- Seals the cover of a small gear case on a robot's wrist, with gear oil inside and alkaline wash jets outside.
- Datum: the first gear's axis, x toward the second gear, which lies at x = 104 mm.
- The case's opening is two arcs joined by tangents: radius 58.6 mm about the first axis, 54.6 mm about the second.
- The flat rim's outer edge is a tangent line round circles (x, z, radius): (0, 0, 80), (66, ±1, 74), (147, ±28, 22). The cover's edge lies 0.35 mm inside it.
- Eight M6 screws pass at (-54, ±41), (12, ±68), (86, ±62) and (156, ±37). An M10 stud passes at (-69, 0); its hole is outside the oil space.
- The wrist turns over, so oil reaches every part of the joint.
- 150 a year, and a new one whenever the cover is opened.

The oil points to FKM, which is at home in gear oil. The cleaner speaks against it, as hot alkali makes common grades brittle; its life in the cleaner is to be tested, with HNBR beside it. I take 2 mm sheet and squeeze it to 1.6 mm, enough to follow two milled faces.

The outer edge runs 0.5 mm inside the rim, so until it is squeezed it also stays within the cover's edge. The window stands 0.4 mm back from the opening, at radii 59 and 55 mm. But rubber keeps its volume: from 2 to 1.6 mm the land, 9.5 to 20.5 mm wide, grows by a quarter, some 1.2 to 2.6 mm at each edge. Outside, a lip of 1 to 2.4 mm then stands past the cover's edge; the jets reach it, but the clamped land behind holds it. Inside, up to 2.2 mm stands into the opening, clear of the gears, which end 5 mm below the rim.

The holes decide where the joint is weakest. With 6.6 mm for the screws, the land toward the oil shrinks to 3.0 mm at (86, ±62); those two screws must not be left slack. The stud gets an 11 mm hole with 4.5 mm of land toward the oil and 5 mm toward the outside.

A water jet cuts window, holes and edge in one setting, which keeps that narrow land true. It must not be a laser: FKM burnt by the beam gives off hydrogen fluoride, which is poisonous and eats the machine.

The part in build123d (millimetres):

```python
"""Oval gasket."""

from math import acos, atan2, cos, degrees, hypot, radians, sin
from build123d import *

def polar(r, angle, centre=(0, 0)):
    return centre[0] + r * cos(radians(angle)), centre[1] + r * sin(radians(angle))


CLEAR = {3: 3.4, 5: 5.5, 6: 6.6, 8: 9, 10: 11, 12: 13.5, 16: 17.5, 20: 22}
GASKET, GASKET_SET = 2, 1.6  # free and squeezed
SPUR_MODULE = 2
CROSS_SPUR = 54
LAY_SPUR = 50
LAY = (SPUR_MODULE * (CROSS_SPUR + LAY_SPUR) / 2, 0)
SWING_RIM = -142
OVAL = [(0, 0, 80), (66, -1, 74), (147, -28, 22), (147, 28, 22), (66, 1, 74)]
GEAR_CASE = [(0, 0, 58.5), (*LAY, 54.5)]
OVAL_SCREWS = [(x, s * z) for x, z in ((-54, 41), (12, 68), (86, 62), (156, 37)) for s in (1, -1)]
GAUGE_5 = ((-69, 0), SWING_RIM - GASKET_SET - 11)


def point(side, level, at=(0, 0)):
    """A place at a level along the side's axis; at is (y, z), (x, z) or (x, y)."""
    u, v = at
    return Vector({"X": (level, u, v), "Y": (u, level, v), "Z": (u, v, level)}[side[-1]])


def sign(side):
    return -1 if side[0] == "-" else 1


def seat(side, level, at=(0, 0), turn=0):
    """Stands a part on a face that looks toward side."""
    return Location(Plane(point(side, level, at), x_dir=point(side, 0, polar(1, turn)), z_dir=point(side, sign(side))))


def arcs(circles, grow=0):
    """Each circle's share of an outline: centre, radius, start angle and sweep."""
    normals = [degrees(atan2(b[1] - a[1], b[0] - a[0]) - acos((a[2] - b[2]) / hypot(b[0] - a[0], b[1] - a[1])))
               for a, b in zip(circles, circles[1:] + circles[:1])]
    return [((u, v), r + grow, start, (end - start) % 360 - 360 * (r < 0)) for (u, v, r), start, end in zip(circles, normals[-1:] + normals, normals)]


def outline(axis, level, circles, grow=0):
    """The sketch of an outline, offset by grow."""
    if len(circles) == 1:
        return Face(Wire.make_circle(circles[0][2] + grow, Plane(seat(axis[-1], level, circles[0][:2]))))
    bends = [[point(axis, level, polar(r, start + sweep * t, centre)) for t in (0, 0.5, 1)] for centre, r, start, sweep in arcs(circles, grow)]
    return Face(Wire([edge for a, b in zip(bends, bends[1:] + bends[:1]) for edge in (Edge.make_three_point_arc(*a), Edge.make_line(a[2], b[0]))]))


def prism(axis, circles, start, end, grow=0, mode=Mode.ADD):
    extrude(outline(axis, start, circles, grow), abs(end - start), dir=point(axis, end - start), mode=mode)


def solid(profile):
    """Closes a profile on the axis."""
    return [(0, profile[0][1]), *profile, (0, profile[-1][1])]


def sunk(side, level, places, profile):
    """Cuts the round shape (r, depth) at each place."""
    cutter = Solid.revolve(Face(Wire.make_polygon([(r, 0, -depth) for r, depth in profile])), 360, Axis.Z)
    add([cutter.moved(seat(side, level, at)) for at in places], mode=Mode.SUBTRACT)


level = SWING_RIM + (GASKET - GASKET_SET) / 2
with BuildPart() as sheet:
    prism("Y", OVAL, level, level - GASKET, -0.5)
    prism("Y", GEAR_CASE, level, level - GASKET, 0.5, Mode.SUBTRACT)
    for places, d in ((OVAL_SCREWS, CLEAR[6]), ([GAUGE_5[0]], CLEAR[10])):
        sunk("+Y", level, places, solid([(d / 2, 0), (d / 2, GASKET)]))

result = sheet.part
```
